- Stands between a guide ring and a steel pipe of 355.6 mm diameter, and carries the ring at one of its stations.
- Datum: the middle of the crossbar's underside. The crossbar is 25 mm wide and 152 mm long, lies along the pipe and carries rails centred 66 mm to each side.
- The pipe's surface lies 25 mm below the datum.
- Two M4 screws come down through the crossbar, 42 mm to each side of the datum. They are undone when the foot is changed.
- At 4 of the ring's 12 stations a joint bar takes the crossbar's place, with its screws at the same places. Two of these bars hold swivel nuts in pockets that are open below, and the foot's upper wall shuts them in.
- Load: up to 1,120 N onto the pipe, spread along the length.
- Site use, weld spatter, scratches.
- 720 a year.

The gap of 25 mm is a standard size of square tube, so the foot is sawn from 25 × 25 × 2 mm 6063 and needs no machining of its faces. It is 152 mm long, as the crossbar is, so it supports the ring under both rails.

A flat wall on a round pipe touches along its middle line. 1,120 N over 152 mm is 7.4 N/mm. Across the 21 mm between the side walls this bends the 2 mm wall with at most 7.4 × 21 / 4 / 0.67 = 58 MPa, which 6063-T6 bears easily.

The wall is too thin for an M4 thread: 2 mm holds fewer than three turns. The upper wall therefore has two 6 mm holes, 84 mm apart, for flush steel rivet nuts. The lower wall stays whole. The tube is tumbled to take off the saw burrs and left bare.

The model, in FreeCAD:

```python
"""Foot. The origin is the middle of its underside, on the pipe; the brief's datum lies at z = 25."""

import FreeCAD as App
import Part
from FreeCAD import Vector

Z = Vector(0, 0, 1)


def both(half, middle=0):
    return (middle - half, middle + half)


TUBE, TUBE_WALL, TUBE_HALF = 25, 2, 76
FOOT_SCREW_Y = 42
RIVET_NUT = (6, 10)


def size(span):
    return span[1] - span[0]


def pad(x, y, z):
    """A block over three spans."""
    return Part.makeBox(size(x), size(y), size(z), Vector(x[0], y[0], z[0]))


def holes(points, way, d, depth):
    """Plain holes from points along way."""
    return [Part.makeCylinder(d / 2, depth, at, way) for at in points]


def square_tube():
    outside = pad(both(TUBE / 2), both(TUBE_HALF), (0, TUBE))
    inside = pad(both(TUBE / 2 - TUBE_WALL), both(TUBE_HALF), (TUBE_WALL, TUBE - TUBE_WALL))
    return outside.cut(inside)


def foot_screws():
    return [Vector(0, y, TUBE) for y in both(FOOT_SCREW_Y)]


result = square_tube().cut(holes(foot_screws(), -Z, RIVET_NUT[0], TUBE_WALL))
Part.show(result)
```
